Heat from a row of four power transistors has to cross a gap into an aluminium housing. The transistors sit on a circuit board that is screwed down over the housing.

- Row: four packages at 8 mm pitch, each 5.9 mm along the row and 5.15 mm across, 30 mm over all.
- Housing: a flat milled land, 32.8 × 7.8 mm, centred under the row.
- Gap between package and land: 1.15 mm.
- Heat: 1.6 W a row. A step of 10 K is acceptable.
- It must insulate against 74 V, take up small height differences between packages without straining the board, and stay put while the board is lowered.
- Two rows a unit, 10,000 pieces a year.

A soft, ceramic-filled silicone sheet conducts, insulates and yields. Paste would not bridge a gap of more than 1 mm. One face is tacky and holds the pad to the land until the board presses on it.

The sheet is 1.5 mm thick. In the 1.15 mm gap it is squeezed by 0.35 mm, or 23 %, so it follows uneven packages without pushing hard on the board.

One strip serves the whole row. At 32 × 7 mm it overlaps the packages by about 1 mm all round, which covers careless placing, and it still stays on the land. Even a modest 2 W/m K is enough: 1.6 W × 1.15 mm over 121 mm² of package gives a step of about 8 K.

A rule die cuts it from sheet, with 1 mm corner radii.

The model, in build123d:

```python
"""Thermal pad."""

from build123d import *

PAD_W = 7
PAD_L = 32
PAD_T = 1.5
length = PAD_W
width = PAD_L
height = PAD_T
r = 1

with BuildPart() as part:
    with BuildSketch():
        RectangleRounded(length, width, r)
    extrude(amount=height)

result = part.part
```
